Design the outer half of the boot that covers a small robot's right shin and foot, ten a year, closing at x = 0 against an inner half. Sizes are in mm from the knee axis at the leg's middle (x outward, y backward, z up): the thigh's cheek and its screw heads turn out to x = 29.5, and the thigh, whose back stands 14.5 behind its middle, folds in behind the knee through 90°, by a drive that backs off at 12 N on the boot's edge; a wheel 34 across turns at y = −27, z = −58.75 between x = 11.8 and 16.8, with its screw head out to 21.6, and the table is at z = −75.75. Inside lie the shin's frame, out to x = 12 and from y = −15 to 15, and the sole plate, out to x = 20 and from y = −45 to 47. The ankle's outer face is at x = 15.7, with an 8 high ear that has a pilot hole for a 2.9 x 16 tapping screw at y = 21, z = −49, and a blind hole 4.2 across and 3.5 deep at y = 0, z = −65; children will knock and grip the boot.

There is one screw hole, so a second point must stop the shell from turning about it. A 4 mm peg, 3 mm long, enters the ankle's blind hole, and a boss forks over the ear at the screw.

The shell bulges to x = 32.8 at the knee. With a 2.4 mm wall that leaves 0.6 to 0.9 mm over the thigh's screw heads. Behind the knee a round notch of 24 mm radius opens the top, and the calf stops 15.5 mm below the axis, so that the thigh can fold in with 1 mm to spare. A finger can be caught there, and the drive's 12 N limit must spare it. The foot is about 108 mm long and ends at z = −72, 3.7 mm above the table. A wheel arch keeps 1.2 mm round the tread. On top of the toe it thins the wall to about 1.2 mm, in a strip 7.4 mm wide. Half the wall bears a quarter of the bending, across the layers at that, and the wall ends free at the seam, so a child's hard grip there or a knock from a corner may crack the strip. The toe's top must stand 1.2 mm further out over the wheel, on both halves so that they still meet; that brings back the full 2.4 mm.

Ten a year do not pay for a mould for the curved outside. It is filament-printed in PLA on its rim, outside up, with supports under the side wall, the boss and the peg. Against knocks, five perimeters fill the upright walls, and the side wall, which lies flat, is printed solid.

The part in CadQuery (millimetres):

```python
"""Right boot outer. It is drawn with x outward and mirrored at the end, so in the result outward is -x."""

import math
import cadquery as cq

PLAY = 0.2  # above and below the ankle's ear
SEAM = 0.1  # each shell half stands back from its parting plane
LEAD_IN = 0.4
CLEAR, HEAD_ROOM = 3.3, 6.2  # for a 2.9 thread-forming screw, ISO 7049
TT_W = 22.5
SHIN_L = 73
ANKLE_Y = (-9.5, 15)
ANKLE_X = 15.7
SOLE_T = 3
SOLE_TOP = SOLE_T - SHIN_L
WHEEL_Y = -27
WHEEL_Z = SOLE_TOP + TT_W / 2
WHEEL_X = 11.8
WHEEL_W = 5
WHEEL_D = 34
BOOT_ROWS = [(-72, -24.5, 24.5, -54, 54, 8), (-65, -25, 25, -54, 54.5, 8), (-57, -26.5, 26.5, -52, 55, 7), (-48, -27, 27, -45, 52, 6), (-42, -26.5, 26.5, -37.5, 47, 6), (-38, -24, 24, -29, 43, 5.5),
             (-32, -23.8, 24.5, -20.5, 42, 5.5), (-11, -27.5, 32.5, -19.5, 41, 6.5), (5, -28, 32.8, -19.5, 39, 7), (22, -28, 32.8, -19.5, 37, 7)]
BOOT_WALL, BOOT_SCREW, BOOT_SCREW_SEAT, EAR_H = 2.4, (21, -49), 25.7, 8
BOOT_PEG, PEG_D, PEG_L, ARCH_GAP = (0, -65), 4, 3, 1.2  # a peg in the ankle keeps each half from turning about its screw
KNEE_NOTCH, KNEE_NOTCH_R, CALF_TOP = (17, 21), 24, -15.5


def block(x, y, z):
    """A box between the limits x, y and z."""
    return cq.Workplane().box(*(b - a for a, b in (x, y, z))).translate(tuple(sum(span) / 2 for span in (x, y, z)))


def both(half, middle=0):
    return middle - half, middle + half


def post(start, d, length):
    """A cylinder from start along x, inward if length is negative."""
    return cq.Workplane("YZ", origin=start).circle(d / 2).extrude(length)


def quarter(n, count=11):
    """Points at even steps on a quarter of the unit superellipse: n = 2 is a circle, 8 nearly a square."""
    fine = [(abs(math.cos(t)) ** (2 / n), math.sin(t) ** (2 / n)) for t in (k * math.pi / 800 for k in range(401))]
    run = [0]
    for a, b in zip(fine, fine[1:]):
        run.append(run[-1] + math.dist(a, b))
    points = []
    for k in range(count):
        s = run[-1] * (k + 0.5) / count
        i = sum(r <= s for r in run) - 1
        t = (s - run[i]) / (run[i + 1] - run[i])
        points.append(tuple(a + (b - a) * t for a, b in zip(fine[i], fine[i + 1])))
    return points


def section(z, x0, x1, y0, y1, n):
    corner = quarter(round(n, 2))
    ring = [(sx * u, sy * v) for sx, sy in ((1, 1), (-1, 1), (-1, -1), (1, -1)) for u, v in corner[::sx * sy]]
    points = [cq.Vector((x0 + x1 + u * (x1 - x0)) / 2, v * (y1 if v > 0 else -y0), z) for u, v in ring[8:] + ring[:8]]
    return cq.Wire.assembleEdges([cq.Edge.makeSpline(points, periodic=True, parameters=list(range(len(points) + 1)))])


def even(rows, count):
    """Rows at even steps, on curves that pass through the given ones and never overshoot them."""
    steps = [math.hypot(b[0] - a[0], max(abs(v - u) for u, v in zip(a[1:5], b[1:5]))) for a, b in zip(rows, rows[1:])]
    rates = [[(v - u) / h for u, v in zip(a, b)] for a, b, h in zip(rows, rows[1:], steps)]
    slopes = [rates[0], *([2 * p * q / (p + q) if p * q > 0 else 0 for p, q in zip(a, b)] for a, b in zip(rates, rates[1:])), rates[-1]]
    out = []
    for i in range(count):
        s, k = i * sum(steps) / (count - 1), 0
        while k < len(steps) - 1 and s > steps[k]:
            s, k = s - steps[k], k + 1
        t, h = s / steps[k], steps[k]
        out.append([(1 + 2 * t) * (1 - t) ** 2 * a + t * (1 - t) ** 2 * h * p + t * t * (3 - 2 * t) * b + t * t * (t - 1) * h * q for a, b, p, q in zip(rows[k], rows[k + 1], slopes[k], slopes[k + 1])])
    return out


def body(rows, count):
    """A smooth solid along z through rows (z, x0, x1, y0, y1, n)."""
    return cq.Workplane(obj=cq.Solid.makeLoft([section(*row) for row in even(rows, count)]))


def room(rows, wall, count):
    """The hollow that leaves a wall inside body(rows), open below and above."""
    fine, inner = even(rows, 400), []
    for row in fine[::7]:
        near = [(other, math.sqrt(wall**2 - (other[0] - row[0]) ** 2)) for other in fine if abs(other[0] - row[0]) < wall]
        inner.append([row[0], *(sign * min(sign * other[i] - reach for other, reach in near) for i, sign in ((1, -1), (2, 1), (3, -1), (4, 1))), row[5]])
    inner[0][0] -= 0.5
    inner[-1][0] += 0.5
    return body(inner, count)


screw_y, screw_z = BOOT_SCREW
screw_seat = (BOOT_SCREW_SEAT, screw_y, screw_z)

peg = post((ANKLE_X - PEG_L, *BOOT_PEG), PEG_D, PEG_L + LEAD_IN).faces("<X").edges().chamfer(LEAD_IN)

hollow = (
    room(BOOT_ROWS, BOOT_WALL, 30)
    .cut(block((ANKLE_X - 2, 40), (ANKLE_Y[1] + 1, screw_y + 5), both(EAR_H / 2 + 2, screw_z)))  # a boss that forks over the ankle's ear
    .union(post((WHEEL_X - ARCH_GAP, WHEEL_Y, WHEEL_Z), WHEEL_D + 2 * ARCH_GAP, WHEEL_W + 2 * ARCH_GAP))  # wheel arch
    .cut(post((ANKLE_X, *BOOT_PEG), 2 * PEG_D, 15))
    .cut(peg)
)

# The outer half of the shell round shin and foot
half = (
    body(BOOT_ROWS, 30)
    .cut(hollow)
    .cut(block((-40, SEAM), both(70), (-80, 30)))
    .cut(block(both(ANKLE_X), (ANKLE_Y[1], screw_y + 6), both(EAR_H / 2 + PLAY, screw_z)))
    .cut(post((-40, *KNEE_NOTCH), 2 * KNEE_NOTCH_R, 80))
    .cut(block(both(40), (29, 60), (CALF_TOP, 30)))  # the thigh folds in behind the knee
    .cut(post(screw_seat, CLEAR, ANKLE_X - BOOT_SCREW_SEAT))
    .cut(post(screw_seat, HEAD_ROOM, 12))
)

result = half.mirror("YZ")
```
